When a prosthetic hand is wide open, a slot in its driving gear segment comes to rest on this post. The post stands between two 7075 aluminium plates, 3 mm thick and 26 mm apart inside, and also keeps them from closing up. Each plate can be drilled there up to 4 mm, and nothing may stand out beyond its outer face. The segment is 8 mm wide, and its middle lies 7.5 mm from one plate. A cushioning tube of 6.5 mm outside diameter and 1 mm wall slides over the post. The motor stops against it with 270 N; a wearer who wrenches the digits further open can bring 700 N. The works builds 800 hands a year.

Bending decides the material here, since the tube leaves 4.5 mm for the post. With 700 N near one end, on supports 28.9 mm apart, the moment is about 4.3 N m and the stress 485 MPa. Mild steel would bend; pre-hardened 42CrMo4 does not, and the motor's own stop gives under 190 MPa.

Bright bar already has the right diameter, so a length is sawn off and only the ends are turned. The spigots are 2.98 mm across, for 3 mm holes. The shoulders between them are 26 mm apart and space the plates. Each spigot is 2.9 mm long and ends 0.1 mm inside the plate's outer face.

The nearer spigot takes about 480 N, which puts 56 MPa on the hole's wall. Each is turned close to the collet, because a slender bar would deflect under the tool.

The model, in build123d:

```python
"""Stop post. A spacer of the frame; the slot in the sector ends on its buffer when the hand is wide open."""

import math
from build123d import *

SLIP = 0.02  # play of a locating seat, or of one that is bonded with retaining compound
LEAD = 0.3
PLATE_T = 3
PLATE_IN = 13
SPIGOT_L = PLATE_T - 0.1
POST_D = 4.5
POST_END = 3


def contour(outside, bore=(), start=0.0, edge=LEAD):
    """The corners (r, z) of a turned piece's half section, with its outer edges chamfered."""

    def side(steps):
        z, points = start, []
        for d, length in steps:
            points += [(d / 2, z), (d / 2, z + length)]
            z += length
        return points

    corners, points = side(outside) + side(bore or [(0, sum(length for _, length in outside))])[::-1], []
    for before, here, after in zip(corners[-1:] + corners, corners, corners[1:] + corners[:1]):
        convex = (here[0] - before[0]) * (after[1] - here[1]) > (here[1] - before[1]) * (after[0] - here[0])
        room = min(math.dist(before, here), math.dist(here, after))
        size = edge if room > 2.5 * edge else 0.1 if room > 0.4 else 0
        if convex and here[0] and size:
            points += [tuple(h + (p - h) * size / math.dist(other, here) for h, p in zip(here, other)) for other in (before, after)]
        else:
            points.append(here)
    return points


def half_section(points):
    with BuildSketch(Plane.XZ) as sketch:
        Polygon(*points, align=None)
    return sketch.sketch


def turned(sizes):
    return half_section(contour(**sizes))


POST = dict(outside=[(POST_END - SLIP, SPIGOT_L), (POST_D, 2 * PLATE_IN), (POST_END - SLIP, SPIGOT_L)], start=-PLATE_IN - SPIGOT_L)

with BuildPart() as part:
    revolve(turned(POST), Axis.Z)

result = part.part
```
